The lower half of a toy robot's drum-shaped body hangs between two wheels and carries nearly everything inside; 100,000 are needed a year. Measured in mm from the middle of the axle (x forward, y left, z up), it meets the upper half at z 4.5 with screws at (±24, ±41.7), lets out two 9 mm bearing noses on the axle line, and must end short of the wheel hubs at y ±51. It holds a gear case with its underside at z -12.3, screwed at (-22.5, 30) and (22.5, -30); a 32 × 46 × 11 battery with its connector, taken out from below at each charge, through a door with a 10 wide tongue at y 27.5 and an M2 screw at (0, -33); a slide switch at (0, 36.5, -32); and two 4.4 wide rollers on 2 × 16 pins at x ±34, z -41.3, each loaded with up to 6 N, of which the rear one rises 2.6 against two 3 mm springs. Trim skirts close off the roller pins from below; their screws stand at (±25, ±10), and their 4.5 wide tabs enter just under the seam at y ±23.75. Two 3 mm lamps, held in the seam at (17, 48) and (-17, -48), shine outward at windows in the wheels.

So many seats in one piece, at this volume, mean an injection moulding; ABS is tough enough for a toy's underside. The mould opens up and down. A round barrel carried above the axle would curl inward and lock in the mould, so from near the axle's height up to the seam the walls run on straight, leaning out 2°.

The battery bay is a 33 × 55 pocket formed from below, which leaves room beside the pack for plug and socket. The door's screw gets a boss for a brass insert, since it is undone at each charge. The roller forks stand outside the skin. Their pin slots open downward, so the pins go in from below and the skirts shut them. The rear slot is 2.6 deeper than the pin's rest, and two 3.2 bores beside the roller guide the springs. Walls are 1.5, the bay's sides 1.8; they meet in 0.75 coves, and in 0.5 ones where the bay stands on the skin.

CAD program (build123d, mm):

```python
"""Drum lower."""

import math
from functools import cache
from build123d import *

AXLE_Z = 49
WALL = 1.5
DRAFT = 1
PIN_DRAFT = 0.6
SHUT_DRAFT = 3  # of windows and notches, beside which the mould's halves shut on each other
SEAM = 0.05  # each half stands back so far at its rim, so that the bosses meet first
PLAY = 0.15
LEAD_IN = 0.3
COVE, RIB_COVE = WALL / 2, 0.5  # inside corners of the shells, and the roots of ribs and bosses
FAR = 150
PILOT_D, CLEAR_D, POST_D, WELL_D, TUBE_D = 1.9, 2.5, 4.8, 5, 7.6
SOCKET = 1  # a post enters its well so far
PLAN, FRONT, SIDE = Plane.XY, Plane.YZ, Plane.XZ
UP = (0, 0, 1)
DOWN = (0, 0, -1)
BOTH = (1, -1)


def slope(degrees):
    return math.tan(math.radians(degrees))


def flipped(outline, axis=0):
    """The outline with its first (0) or second (1) coordinate turned round."""
    return [(*((-u, v) if axis == 0 else (u, -v)), *crown) for u, v, *crown in outline]


def mirrored(half, crowns=(), axis=0):
    """A whole outline from one half. crowns: of the side that first crosses the middle, of each side between, and of the last crossing."""
    crowns = crowns or [0] * (len(half) + 1)
    near = [(*corner, crown) for corner, crown in zip(half, crowns[1:])]
    far = flipped([(*corner, crown) for corner, crown in zip(half, crowns)], axis)[::-1]
    return (near if half[-1][axis] else near[:-1]) + (far if half[0][axis] else far[:-1])


def oblong(u0, u1, v0, v1):
    return [(u0, v0), (u1, v0), (u1, v1), (u0, v1)]


def sides(outline):
    """Start, end, crown and outward normal of each side."""
    points = [Vector(*corner[:2]) for corner in outline]
    pairs = list(zip(points, points[1:] + points[:1]))
    out = Vector(0, 0, math.copysign(1, sum(a.cross(b).Z for a, b in pairs)))
    return [(a, b, corner[2] if len(corner) > 2 else 0, (b - a).cross(out).normalized()) for (a, b), corner in zip(pairs, outline)]


def shrunk(outline, steps):
    """The outline with its sides moved inward, all by one step or each by its own."""
    rim = sides(outline)
    steps = steps if isinstance(steps, list) else [steps] * len(rim)
    lean = lambda a, b, crown, normal, end: (normal + (b - a).normalized() * end * math.tan(2 * math.atan(2 * crown / (b - a).length))).normalized()
    points = []
    for k, side in enumerate(rim):
        m, n = lean(*rim[k - 1], 1), lean(*side, -1)
        sine = m.cross(n).Z
        if abs(sine) < 0.3:
            points.append(side[0] - (m + n) * ((steps[k - 1] + steps[k]) / 2 / (1 + m.dot(n))))
        else:
            points.append(side[0] - Vector(steps[k - 1] * n.Y - steps[k] * m.Y, steps[k] * m.X - steps[k - 1] * n.X) / sine)
    return [(p.X, p.Y, crown * (q - p).length / (b - a).length) for p, q, (a, b, crown, _) in zip(points, points[1:] + points[:1], rim)]


def section(plane, outline):
    at = plane.from_local_coords
    return Face(Wire([Edge.make_three_point_arc(at(a), at((a + b) / 2 + normal * crown), at(b)) if crown else Edge.make_line(at(a), at(b)) for a, b, crown, normal in sides(outline)]))


def lofted(plane, rows, inset=0, ruled=True):
    """A body through rows; ruled leaves a crease at each row."""
    sections = []
    for k, (height, outline) in enumerate(rows):
        (low, below), (high, above) = rows[max(k - 1, 0)], rows[min(k + 1, len(rows) - 1)]
        leans = [(q[0] + q[1] - p[0] - p[1]).dot(own[3]) / 2 / (high - low) for own, p, q in zip(sides(outline), sides(below), sides(above))]
        sections.append(section(plane.offset(height), shrunk(outline, [inset * math.hypot(1, lean) for lean in leans])))
    with BuildPart() as body:
        loft(sections, ruled=ruled)
    return body.part


def prism(plane, outline, start=-FAR, end=FAR, inset=0, draft=0, true_at=None):
    """The outline drawn from start to end, narrowing by the draft; it has its own size at start, or at true_at."""
    if not draft:
        return Solid.extrude(section(plane.offset(start), shrunk(outline, inset)), plane.z_dir * (end - start))
    past = 0 if true_at is None else abs(true_at - start)
    return lofted(plane, [(start, shrunk(outline, inset - past * slope(draft))), (end, shrunk(outline, inset + (abs(end - start) - past) * slope(draft)))])


def keeled(plane, outline, reach, inset=0, draft=DRAFT):
    """The outline drawn both ways from a parting plane, where it is widest."""
    far = shrunk(outline, inset + reach * slope(draft))
    return lofted(plane, [(-reach, far), (0, shrunk(outline, inset)), (reach, far)])


def turned(plane, outline, inset=0):
    """The outline (radius, height) revolved about the plane's normal."""
    return Solid.revolve(section(SIDE, shrunk(outline, inset) if inset else outline), 360, Axis.Z).moved(Location(plane))


def rod(plane, d, start, end, draft=0):
    """A round bar along the plane's normal that narrows from start to end by the draft."""
    return turned(plane, [(0, start), (d / 2, start), (d / 2 - abs(end - start) * slope(draft), end), (0, end)])


def beyond(plane, height=0):
    """All that lies behind the plane, up to that height."""
    return prism(plane, oblong(-2 * FAR, 2 * FAR, -2 * FAR, 2 * FAR), -FAR, height)


def facing(point, way):
    return Plane(origin=point, z_dir=way)


def corners(body, hollow):
    """The edges in which two faces meet sharply: the inside corners if hollow, else the outside edges."""
    faces = {}
    for face in body.faces():
        for edge in face.edges():
            faces.setdefault(edge, []).append(face)
    normals = {edge: [face.normal_at(edge @ 0.5) for face in pair] for edge, pair in faces.items() if len(pair) == 2 and edge.length > 0.2}
    return [edge for edge, (m, n) in normals.items() if m.get_angle(n) > 50 and (m.cross(n).dot(edge % 0.5) < 0) == hollow]


def runs_on(edge, other):
    """Whether the two edges meet end to end without a sharp turn."""
    return any((edge @ s - other @ t).length < 0.01 and (edge % s).get_angle(other % t * (1 if s != t else -1)) < 42 for s in (0, 1) for t in (0, 1))


def coved(body, places, radius=COVE):
    """Rounds the inside corner that passes nearest to each place, as far as it runs."""
    with BuildPart() as piece:
        add(body)
        sharp = corners(piece.part, hollow=True)
        chosen = list(dict.fromkeys(min(sharp, key=lambda edge: edge.distance_to(place)) for place in places))
        for edge in chosen:
            chosen += [other for other in sharp if other not in chosen and runs_on(edge, other)]
        fillet(chosen, radius)
    return piece.part


def eased(room, radius=COVE):
    """A room with all its edges rounded, so that the walls round it meet in coves."""
    return room.fillet(radius, corners(room, hollow=False))


def post(seat, grip=WALL, length=45):
    tip = POST_D / 2
    return turned(seat, [(0, -grip), (tip - LEAD_IN, -grip), (tip, -grip - LEAD_IN), (tip + length * slope(PIN_DRAFT), -grip - length), (0, -grip - length)])


def pilot(seat, depth, grip=WALL):
    return turned(seat, [(0, -grip), (PILOT_D / 2 + LEAD_IN, -grip), (PILOT_D / 2, -grip - LEAD_IN), (PILOT_D / 2 - depth * slope(PIN_DRAFT), -grip - depth), (0, -grip - depth)])


def well(seat, length=50, inset=0):
    """The tube that takes a screw down to its seat, with a socket for the post."""
    outer, mouth = TUBE_D / 2 - inset, -WALL - SOCKET
    floor = [(0, -WALL + inset), (outer, -WALL + inset)] if inset else [(0, -WALL), (WELL_D / 2, -WALL), (WELL_D / 2 + 0.2, mouth), (outer, mouth)]
    return turned(seat, floor + [(outer + (length - mouth) * slope(PIN_DRAFT), length), (0, length)])


def well_bore(seat, length=50):
    return turned(seat, [(0, -WALL - 0.5), (CLEAR_D / 2, -WALL - 0.5), (CLEAR_D / 2, 0), (WELL_D / 2, 0), (WELL_D / 2 + length * slope(PIN_DRAFT), length), (0, length)])


PIN_D = 2
PIN_END_ROOM = 0.3  # at each end of a pin's seat: ISO 2338 lets these pins be 0.5 longer
CASE_Z = 11.2
CASE_WALL = 1.1
NOSE_D = 9
CASE_SCREW = (22.5, 30)
MOUNT_SEATS = [facing((-way * CASE_SCREW[0], way * CASE_SCREW[1], WALL - CASE_Z), UP) for way in BOTH]
MOUNT_GRIP = WALL + CASE_WALL
HALF_TURN = Location((0, 0, 0), (0, 0, 180))


def both_trains(features):
    return [*features, *(HALF_TURN * feature for feature in features)]


DRUM_SEAM, DRUM_END, DRUM_LEAN = NOSE_D / 2, 50.5, 2
DRUM = [(39.3, 20), (40.7, 36), (40.8, 40), (39.4, 41), (37, 53)]  # radius, y
DRUM_CROWNS = (0, -0.3, 0, 0, 0.2, 0)
DRUM_SWELL = 0.45  # the upper half is so much larger, to meet the lower half's draft at the seam
DRUM_SEATS = [facing((u * 24, v * 41.7, 9), DOWN) for u in BOTH for v in BOTH]
LAMP_D, LAMP_X = 3, 17  # behind the middle of the wheel's windows
DRUM_LAMPS = [facing((way * LAMP_X, way * (DRUM_END - WALL - 1), DRUM_SEAM), (0, way, 0)) for way in BOTH]
PACK, PACK_Y, PACK_Z = (32, 46, 11), -4, -33  # three AAA cells in a sleeve
PACK_END = PACK_Y + PACK[1] / 2
BAY, BAY_TOP = oblong(-16.5, 16.5, -27.5, 27.5), PACK_Z + PACK[2] + 0.2
DOOR = mirrored([(17.5, 27.5), (17.5, -28.5), (6, -28.5), (4, -37.5)])
DOOR_SEAT, DOOR_TONGUE = facing((0, -33, -37.8), DOWN), 10
INSERT_D = 3
LEAD_HOLE, LEAD_HOLE_D = (12, 25), 4
SWITCH_AT, SWITCH_PITCH, SWITCH_PLATE, SWITCH_TRAVEL, SWITCH_KNOB = (0, 36.5, -32), 15, 0.5, 3, 3
SWITCH_SEATS = [facing(Vector(SWITCH_AT) + (way * SWITCH_PITCH / 2, 0, SWITCH_PLATE), UP) for way in BOTH]
ROLLER_X, ROLLER_R, ROLLER_W, ROLLER_LIFT = 34, 7.5, 4.4, 0.2
ROLLER_Z = ROLLER_R + ROLLER_LIFT
ROLLER_PIN_L = 16
FORK_T = 2
ROLLER_TRAVELS = (0.2, 2.6)
FORK_TUBE_Y, FORK_TUBE_D, FORK_BORE = 6.3, 6, 3.2  # the tubes shut the pin in, and guide the springs
ROLLER_SPRING_L = 19
FORK_TUBES = [facing((ROLLER_X, way * FORK_TUBE_Y, ROLLER_Z + PIN_D / 2 - AXLE_Z), UP) for way in BOTH]
SKIRT_FLOOR = 5
SKIRT_SEATS = [facing((25, way * 10, SKIRT_FLOOR + 0.1 - AXLE_Z), DOWN) for way in BOTH]
HORN_TAB = (21.5, 26)
TAB_T = 1.5
BAY_ROOTS = [(-18.5, 0, -33), (5.5, 19, -22), (5.5, 20.5, -22), (-25, 30, -29), (25, -30, -29)]


@cache
def drum_barrel(side, inset):
    """The barrel of one half: the upper one goes all the way round; the lower one runs on along its tangents, past the axle and up to the seam."""
    ends = [(0, DRUM[-1][1]), (0, -DRUM[-1][1])]
    skin = mirrored([(r + DRUM_SWELL * (side > 0), y) for r, y in DRUM], DRUM_CROWNS, 1)
    profile = section(PLAN, shrunk([*ends, *skin[len(DRUM):], *skin[:len(DRUM)]], [0, 0, *[inset] * (len(skin) - 1), 0]))
    if side > 0:
        return Solid.revolve(profile, 360, Axis.Y)
    start = profile.rotate(Axis.Y, DRUM_LEAN)
    wall = Solid.extrude(start, Vector(slope(DRUM_LEAN), 0, 1) * 14)
    return Solid.revolve(start, 180 - 2 * DRUM_LEAN, Axis.Y) + wall + wall.mirror(Plane.YZ) + prism(SIDE, [(0, 0), (1, 13), (-1, 13)], -55, 55)


@cache
def drum_body(side, inset):
    return drum_barrel(side, inset) & keeled(PLAN.offset(DRUM_SEAM), oblong(-60, 60, -DRUM_END, DRUM_END), 50, inset)


def drum_parting(side):
    return facing((0, 0, DRUM_SEAM), Vector(UP) * side)


def lamp_holes():
    return [rod(lamp, LAMP_D + 0.1, -1, 5) for lamp in DRUM_LAMPS]


def bay(inset):
    """The battery bay, grown outward by inset."""
    return eased(prism(PLAN, BAY, BAY_TOP + inset, -45, -inset * 1.2, -DRAFT), COVE + inset)


def door_cup(grow):
    return rod(DOOR_SEAT, TUBE_D + 2 * grow, -WALL - grow * (grow > 1), 6, -2)


def drum_notches():
    """The ways of the gear case's noses and of the skirts' tabs."""
    nose = NOSE_D / 2 + 0.05
    mouth = nose + 6 * slope(SHUT_DRAFT)
    noses = prism(SIDE, [(-mouth, 6), (-nose, 0, nose), (nose, 0), (mouth, 6)], -46, -53)
    tabs = [prism(FRONT, oblong(way * (HORN_TAB[0] - PLAY), way * (HORN_TAB[1] + PLAY), DRUM_SEAM - TAB_T - PLAY, 6), 36, 43) for way in BOTH]
    return both_trains([noses, *tabs])


def tongue_way():
    return prism(PLAN, oblong(-DOOR_TONGUE / 2, DOOR_TONGUE / 2, BAY[2][1] - 0.5, BAY[2][1] + 3.2), -45, BAY_TOP + 3, draft=-SHUT_DRAFT) & drum_barrel(-1, WALL + 0.01)


def fork():
    foot, gap = ROLLER_Z - AXLE_Z - 0.9, ROLLER_W / 2
    cheek = [(ROLLER_X - 3.5, foot), (ROLLER_X + 3.2, foot), (ROLLER_X + 3.8, -5), (ROLLER_X - 12, -25)]
    cheeks = [prism(SIDE, cheek) & prism(PLAN, oblong(0, 50, way * gap, way * (gap + FORK_T + 0.9)), -10, -45, draft=PIN_DRAFT) for way in BOTH]
    return cheeks + [rod(tube, FORK_TUBE_D, foot - tube.origin.Z, 30, -PIN_DRAFT) for tube in FORK_TUBES]


def fork_room(travel):
    """The slot of the roller's pin, open downward, and the bores of the tubes."""
    eye, reach = PIN_D / 2 + 0.05, ROLLER_PIN_L / 2 + PIN_END_ROOM
    top = travel - 0.05
    jaws = [(-eye - 0.35, -1), (-eye - 0.05, -0.4), (-eye, top, eye), (eye, top), (eye + 0.05, -0.4), (eye + 0.35, -1)]
    slot = Pos(ROLLER_X, 0, ROLLER_Z - AXLE_Z) * prism(SIDE, jaws, -reach, reach)
    return [slot, *(rod(tube, FORK_BORE, ROLLER_SPRING_L, -PIN_D, -PIN_DRAFT) for tube in FORK_TUBES)]


@cache
def make_drum_lower():
    outside = both_trains([*fork(), *(post(seat, length=16) for seat in SKIRT_SEATS)])
    mounts = [post(seat, MOUNT_GRIP, 25) for seat in MOUNT_SEATS] + [post(seat, SWITCH_PLATE, 10) for seat in SWITCH_SEATS]
    latch = [door_cup(WALL + 0.1), rod(DOOR_SEAT, 2 * INSERT_D + 0.2, -WALL, -WALL - 7, PIN_DRAFT), prism(PLAN, oblong(-2, 2, DOOR_SEAT.origin.Y, BAY[0][1]), -37, -29.5, draft=DRAFT)]
    with BuildPart() as room:
        add([eased(drum_body(-1, WALL)), beyond(drum_parting(-1), SEAM)])
        add([*map(well, DRUM_SEATS), *mounts, bay(WALL), prism(PLAN, oblong(-8, 8, -39, -28), -45, -36.8), *latch], mode=Mode.SUBTRACT)
    with BuildPart() as half:
        add([drum_body(-1, 0), *outside])
        add(room.part, mode=Mode.SUBTRACT)
        add([*fork_room(ROLLER_TRAVELS[0]), *(HALF_TURN * cut for cut in fork_room(ROLLER_TRAVELS[1]))], mode=Mode.SUBTRACT)
        add([bay(0), prism(PLAN, DOOR, -45, -30, -PLAY) - drum_barrel(-1, WALL - 0.01), door_cup(0.1), tongue_way()], mode=Mode.SUBTRACT)
        add(prism(PLAN, oblong(-3, 14, PACK_END + 0.1, PACK_END + 1.3), BAY_TOP + 0.5, BAY_TOP - 8, draft=PIN_DRAFT))
        with BuildSketch(PLAN.offset(-45)):
            with Locations(SWITCH_AT[:2]):
                Rectangle(SWITCH_KNOB + SWITCH_TRAVEL + 1, SWITCH_KNOB + 0.8)
            with Locations(LEAD_HOLE):
                Circle(LEAD_HOLE_D / 2)
        extrude(amount=45 + BAY_TOP + 3, mode=Mode.SUBTRACT)
        pilots = both_trains([pilot(seat, 12) for seat in SKIRT_SEATS]) + [pilot(seat, 17, MOUNT_GRIP) for seat in MOUNT_SEATS] + [pilot(seat, 6.7, SWITCH_PLATE) for seat in SWITCH_SEATS]
        add([*map(well_bore, DRUM_SEATS), *pilots, rod(DOOR_SEAT, INSERT_D, -WALL, -WALL - 8, PIN_DRAFT), *drum_notches(), *lamp_holes()], mode=Mode.SUBTRACT)
    return coved(half.part, BAY_ROOTS, RIB_COVE)


result = make_drum_lower()
```
